The fixed centre of a small camera's pan axis, inside a dome housing on a mast. Heights are from the mast adapter's top face.

- The adapter has a 40 mm bore. The housing's floor, 4 mm thick with a 40 mm hole, is clamped between adapter and hub by six M5 screws from below, at radius 40, every 60° from 0°.
- Two 20 × 32 × 7 mm ball bearings carry the turning platform, about 0.5 kg. Its hollow spindle reaches down to 35 mm.
- A slip ring, 21.8 mm across, fills the centre up to 29.8 mm. Its flange bears at −2 mm, on three M3 screws at radius 15.5, from 30°.
- A toothed ring sits on top at 50 mm, fits over a 48 mm diameter and covers the upper bearing's edge. Three M3 screws, radius 20, from 0°.
- A gear wheel runs round the toothed ring. Its teeth come within 26.4 mm of the axis, down to 48 mm; its hub within 29.2 mm, down to 43 mm.
- Five a year.

Bearings, toothed ring and adapter must share one axis, so the hub is a single turned piece of 6061-T6, anodised.

A 39.7 mm spigot centres it through the housing's floor and 2 mm into the adapter. The flange above is 92 mm across and 6 mm thick, and its six M5 threads clamp the thin floor over a wide ring.

The head is 48 mm across, to centre the toothed ring, and passes the gear wheel's hub by 5.2 mm. Both bearings sit together in one 31.99 mm bore, 14 mm deep. They rest on a shoulder, and the toothed ring closes the top, so no circlip is needed. Below the shoulder a 29 mm bore gives the spindle's end room.

From there down the bore is 22 mm, for the slip ring. Between flange and head the outside is reduced to 30 mm. That leaves a 4 mm wall, plenty for a 0.5 kg platform, and saves weight at the top of the mast.

CAD program (build123d, mm):

```python
"""Pan hub."""

import math
from functools import cache
from build123d import *

FLANGE_BORE = 40
FLANGE_SCREWS = (40, 6, 0)  # radius, holes, first angle
BODY_FLOOR = 4
PAN_HUB_D, PAN_FLANGE_D, PAN_FLANGE_T, PAN_HUB_Z, PAN_WAIST = 48, 92, 6, 50, (30, 26)
PAN_BEARING = (20, 32, 7)
SLIP_RING_D = 22
PAN_SPIGOT = 2
SLIP_SCREWS = (15.5, 3, 30)
TRACK_BORE = 29
TRACK_SCREWS = (20, 3, 0)
PITCH = {2.5: 0.45, 3: 0.5, 4: 0.7, 5: 0.8, 6: 1}
RUN_OUT = 4  # pitches of drilled hole beyond a blind thread
EDGE, LEAD_IN = 0.3, 0.5
UP = (Align.CENTER, Align.CENTER, Align.MIN)
CUT = Mode.SUBTRACT
OVER = Rot(180, 0, 0)


def polar(r, angle):
    return (r * math.cos(math.radians(angle)), r * math.sin(math.radians(angle)))


def circle_of(r, count, first):
    return [polar(r, first + 360 * k / count) for k in range(count)]


def rod(d, z0, z1, mode=Mode.ADD):
    with Locations((0, 0, z0)):
        Cylinder(d / 2, z1 - z0, align=UP, mode=mode)


def bore(d, z0, z1):
    rod(d, z0, z1, CUT)


def tapped(d, depth, run_out=RUN_OUT):
    """A blind thread down from the current place, with the tap drill's run-out."""
    bore(d, -depth, 0)
    bore(d - PITCH[d], -depth - run_out * PITCH[d], -depth)


def contour(*corners):
    """A turned outline from corners (diameter, z) or (diameter, z, chamfer), as (radius, z) points."""
    spots, points = [Vector(c[0] / 2, c[1]) for c in corners], []
    for k, corner in enumerate(corners):
        neighbours = (spots[k - 1], spots[(k + 1) % len(spots)]) if len(corner) > 2 else ()
        points += [spots[k] + (n - spots[k]).normalized() * corner[2] for n in neighbours] or [spots[k]]
    return [(p.X, p.Y) for p in points]


def half_section(points):
    with BuildSketch(Plane.XZ) as section:
        with BuildLine():
            Polyline(*points, close=True)
        make_face()
    return section.sketch


PAN_SEAT = PAN_HUB_Z - 2 * PAN_BEARING[2]
PAN_FLANGE_TOP = BODY_FLOOR + PAN_FLANGE_T
PAN_HUB_SECTION = contour((SLIP_RING_D, -PAN_SPIGOT, EDGE), (FLANGE_BORE - 0.3, -PAN_SPIGOT, LEAD_IN), (FLANGE_BORE - 0.3, BODY_FLOOR), (PAN_FLANGE_D, BODY_FLOOR, EDGE), (PAN_FLANGE_D, PAN_FLANGE_TOP, EDGE),
                          (PAN_WAIST[0], PAN_FLANGE_TOP), (PAN_WAIST[0], PAN_WAIST[1]), (PAN_HUB_D, PAN_WAIST[1]), (PAN_HUB_D, PAN_HUB_Z, LEAD_IN),
                          (PAN_BEARING[1] - 0.01, PAN_HUB_Z, LEAD_IN), (PAN_BEARING[1] - 0.01, PAN_SEAT),
                          (TRACK_BORE, PAN_SEAT), (TRACK_BORE, PAN_SEAT - 6), (SLIP_RING_D, PAN_SEAT - 6))
TRACK_THREAD = 7
PAN_HUB_THREADS = [Pos(*p, PAN_HUB_Z) for p in circle_of(*TRACK_SCREWS)] + [Pos(*p, -PAN_SPIGOT) * OVER for p in circle_of(*SLIP_SCREWS)]


@cache
def make_pan_hub():
    with BuildPart() as hub:
        revolve(half_section(PAN_HUB_SECTION), Axis.Z)
        with Locations(*circle_of(*FLANGE_SCREWS)):
            bore(5, BODY_FLOOR, PAN_FLANGE_TOP)
        with Locations(*PAN_HUB_THREADS):
            tapped(3, TRACK_THREAD)
    return hub.part


result = make_pan_hub()
```
